The diesel of a tunnel machine stands higher than the roof of its house. A raised cover closes the gap over it.

Datum: the middle of the engine bay, x across, y along, z from the ground.

- It rests on two rails with their upper faces at z 1,898, from x ±850 to ±950. They have M8 threads at x ±876, y ±450.
- The covers beside it begin at x ±903. The bay is 1,200 mm long, with other panels at both ends.
- The engine reaches z 2,035 and needs about 100 mm of air above it.
- Hot air must leave through the top: at least 0.15 m² of free opening.
- Flat plates close the two ends.
- It is lifted off for engine service. Engine vibration, dripping water.
- Annual quantity: 6.

One sheet of 2 mm S235, cut flat and then folded, gives top, sides and feet without a welded seam. The top lies at z 2,170, which leaves about 134 mm over the engine. The sides stand at x ±845, and the feet turn outward to x ±897, 6 mm short of the neighbouring covers. That leaves about 30 mm between side and bolt axis for a spanner. The upper bends have a radius of 150 mm.

At 1,194 mm the hood has 3 mm of play at each end of the bay. Four 10 mm holes take M8 screws with room for the tolerance of folding.

Hot air leaves through 24 slots of 400 × 18 mm, together 0.17 m². They are cut while the sheet is flat. Dripping water can enter there too, which is the price of a free way out for the heat.

The model, in CadQuery:

```python
"""Hood."""

import cadquery as cq

BAY = 1200
SKIN = 2
HOUSE_Z = 1898
RAIL_X = 900
COVER_BOLTS = (-450, 450)
HOOD_BOLT_X = 876
COVER_W = BAY - 6
HOOD_X, HOOD_Z, HOOD_R, BEND_R = 845, 2170, 150, 3
COVER_HOLE = 10
AIR_SLOT = (400, 18)
BOTH = (-1, 1)


def make_hood():
    half = SKIN / 2
    # centres of the top bend and of the flange bend
    top_x, top_z = HOOD_X - half - HOOD_R, HOOD_Z - half - HOOD_R
    foot_x, foot_z = HOOD_X + half + BEND_R, HOUSE_Z + SKIN + BEND_R

    hood = (
        cq.Workplane("XZ")
        .moveTo(0, HOOD_Z + half)
        .lineTo(top_x, HOOD_Z + half)
        .tangentArcPoint((HOOD_X + half, top_z), relative=False)
        .lineTo(HOOD_X + half, foot_z)
        .tangentArcPoint((foot_x, HOUSE_Z + SKIN), relative=False)
        .lineTo(RAIL_X - 3, HOUSE_Z + SKIN)
        .lineTo(RAIL_X - 3, HOUSE_Z)
        .lineTo(foot_x, HOUSE_Z)
        .tangentArcPoint((HOOD_X - half, foot_z), relative=False)
        .lineTo(HOOD_X - half, top_z)
        .tangentArcPoint((top_x, HOOD_Z - half), relative=False)
        .lineTo(0, HOOD_Z - half)
        .mirrorY()
        .extrude(COVER_W / 2, both=True)
    )

    # air slots
    slots = (
        cq.Workplane("XY", origin=(0, 0, HOOD_Z))
        .rarray(70, 460, 12, 2)
        .slot2D(*AIR_SLOT, angle=90)
        .extrude(SKIN, both=True)
    )

    bolt_holes = (
        cq.Workplane("XY", origin=(0, 0, HOUSE_Z))
        .pushPoints([(side * HOOD_BOLT_X, y) for side in BOTH for y in COVER_BOLTS])
        .circle(COVER_HOLE / 2)
        .extrude(SKIN)
    )
    return hood.cut(slots).cut(bolt_holes)


result = make_hood()
```
